- Upper half of a small control case that lies on a desk, in the lead of a lamp. It is opened only for repair.
- Datum: centre of the rim, z up, x along the case.
- Lower half: 80 × 22 mm at the rim, with 6 mm corners. Four hooks, 6 mm wide, rise inside the long sides at x = ±12. Their barbs reach y = ±9.45, with undersides at z = 2.3, and slope back inside y = ±9 by z = 3.2.
- Keypad: 36 × 14 mm, to be held down at z = 4. Four 6 mm keys, 9 mm apart along x, rise to z = 7.2.
- Lead at each end: a strain relief with a square 5.5 mm neck, centred on the rim, made for a 2 mm wall. It must not twist or pull out.
- Finger pressure only, dry rooms.
- Quantity: 200,000 a year.

A shallow ABS tray, 6 mm deep with 2 mm walls, suits both given heights: its inner face lies at z = 4 and holds the keypad down, and its end walls fit the strain reliefs. The sides have 1° of draft and the outer edges are rounded for the hand.

Four 6.4 mm holes give the keys 0.2 mm of play all round, and the keys stand 1.2 mm proud.

Four windows, 6.4 × 1.3 mm, go through the long walls and take the hooks' barbs. Their lower edges are at z = 2.15, so the barbs have 0.15 mm to snap in. Two slides in the mould form them. No screws are needed.

Each end has half of a square opening. It is 5.3 mm wide for the 5.5 mm neck, so the walls squeeze the relief by 0.2 mm. The square shape stops the lead from twisting.

The part in FreeCAD (millimetres):

```python
"""Controller top, drawn upside down: the rim is at z = 0 and the outer face, with the key holes, at z = -6."""

import math

import FreeCAD as App
import Part
from FreeCAD import Vector

DRAFT, WALL, PLAY = 1, 2, 0.15
RELIEF_NECK = 5.5
RELIEF_TIGHT = 0.2
CASE_L, CASE_W, CASE_HALF = 80, 22, 6
KEYS = 4
KEY_PITCH = 9
KEY_R = 3
HOOK_X = 12
HOOK_W = 6
HOOK_Z = 2.3
HOOK_H = 1.3
KEY_SPOTS = [Vector(KEY_PITCH * (k - (KEYS - 1) / 2), 0, 0) for k in range(KEYS)]


def case_form(inset):
    """A drafted block hanging from z = 0, with rounded corners and bottom edges."""
    height = CASE_HALF - inset
    radius = 6 - inset
    shrink = height * math.tan(math.radians(DRAFT))
    x, y = CASE_L / 2 - inset, CASE_W / 2 - inset
    cx, cy = x - radius, y - radius  # centre of the corner rounding

    # two crossing blocks carry the drafted sides
    lengthwise = Part.Face(Part.makePolygon([
        Vector(-x, -cy, 0),
        Vector(x, -cy, 0),
        Vector(x - shrink, -cy, -height),
        Vector(-x + shrink, -cy, -height),
        Vector(-x, -cy, 0),
    ])).extrude(Vector(0, 2 * cy, 0))
    crosswise = Part.Face(Part.makePolygon([
        Vector(-cx, -y, 0),
        Vector(-cx, y, 0),
        Vector(-cx, y - shrink, -height),
        Vector(-cx, -y + shrink, -height),
        Vector(-cx, -y, 0),
    ])).extrude(Vector(2 * cx, 0, 0))

    # a quarter cone fills each corner
    quarter = Part.makeCone(
        radius - shrink, radius, height, Vector(0, 0, -height), Vector(0, 0, 1), 90
    )
    corners = [
        quarter.rotated(Vector(0, 0, 0), Vector(0, 0, 1), angle).translated(Vector(px, py, 0))
        for angle, px, py in [(0, cx, cy), (90, -cx, cy), (180, -cx, -cy), (270, cx, -cy)]
    ]

    block = lengthwise.multiFuse([crosswise] + corners).removeSplitter()
    bottom_edges = [e for e in block.Edges if e.CenterOfMass.z < -height + 0.01]
    return block.makeFillet(2.6 - inset, bottom_edges)


def case_half():
    """A tray with its rim at z = 0 and a notch for a strain relief in each end."""
    length, width = CASE_L + 2, RELIEF_NECK - RELIEF_TIGHT
    notch = Part.makeBox(
        length, width, RELIEF_NECK, Vector(-length / 2, -width / 2, -RELIEF_NECK / 2)
    )
    return case_form(0).cut(case_form(WALL)).cut(notch)


tray = case_half()

# windows for the hooks
windows = [
    Part.makeBox(
        HOOK_W + 0.4,
        CASE_W + 2,
        HOOK_H,
        Vector(x - (HOOK_W + 0.4) / 2, -(CASE_W + 2) / 2, PLAY - HOOK_Z - HOOK_H),
    )
    for x in (HOOK_X, -HOOK_X)
]

key_holes = [
    Part.makeCylinder(KEY_R + 0.2, CASE_HALF + 1, spot, Vector(0, 0, -1))
    for spot in KEY_SPOTS
]

top = tray.cut(key_holes + windows).removeSplitter()

result = top
Part.show(result)
```
